- Top of a floor cabinet that carries a robot arm. Datum: the arm's vertical axis; x sideways, y to the rear.
- Below: six steel columns, 50 mm square, centred at x ±128 and y −118, 118 and 620. Deck and columns must form one rigid frame.
- Above: the arm's plinth, held by four M10 screws at (±90.5, ±95.5) that reach 11 mm below its underside.
- Through it: an M22 lamp at (125, 390), an M20 cable gland at (−70, 350) and an M32 conduit gland at (−30, 170). The glands' threads are 17 mm long.
- Sheet covers stand round it: 306 mm apart inside, from y −281 to 665, with 10 mm inner corner radii.
- Load: 433 N m of tilting moment in any direction.
- 1,000 a year.

The deck has to take the arm's moment into the columns and hold threads, so it is one flat plate of S235, laser cut, tapped and welded to the columns.

The moment pulls hardest when it tilts the plinth over a corner: one screw then takes nearly all of it across the 263 mm diagonal, 433 / 0.263 = 1.65 kN. The columns' inner faces are only 12.5 mm further out than the screws. That makes 21 N m, or 25 MPa in a 50 mm strip of 10 mm plate. The thickness also gives the M10 threads a full diameter of engagement, so no nuts are needed inside the cabinet. The glands' 17 mm threads leave 7 mm for their lock nuts.

The outline is 305.4 × 945.4 mm with 10 mm corner radii, which leaves 0.3 mm to the covers all round. The lamp and gland holes are 0.3 mm over their threads. Frame and deck are powder coated together after welding.

CAD program (CadQuery, mm):

```python
"""Deck."""

import cadquery as cq

WIDTH = 310
FRONT_Y = -283
BACK_Y = 667
SHEET, CORNER = 2, 10
DECK = 10
PLINTH = (215, 225, 15)
LAMP_AT = (125, 390)
CABLE_GLAND_AT, CONDUIT_GLAND_AT = (-70, 350), (-30, 170)
PLINTH_BOLT = 10  # major diameter

INSIDE = WIDTH / 2 - SHEET
MIDDLE_Y, DEPTH = (FRONT_Y + BACK_Y) / 2, BACK_Y - FRONT_Y
PLINTH_BOLTS = (PLINTH[0] / 2 - 17, PLINTH[1] / 2 - 17)

deck = (
    cq.Workplane("XY")
    .center(0, MIDDLE_Y)
    .rect(2 * INSIDE - 0.6, DEPTH - 2 * SHEET - 0.6)
    .extrude(DECK)
    .edges("|Z")
    .fillet(CORNER)
)

for at, d in ((LAMP_AT, 22.3), (CABLE_GLAND_AT, 20.3), (CONDUIT_GLAND_AT, 32.3)):
    deck = deck.cut(cq.Workplane("XY").center(*at).circle(d / 2).extrude(DECK))

# plinth bolts
deck = deck.cut(
    cq.Workplane("XY")
    .rarray(2 * PLINTH_BOLTS[0], 2 * PLINTH_BOLTS[1], 2, 2)
    .circle(PLINTH_BOLT / 2)
    .extrude(DECK)
)

result = deck
```
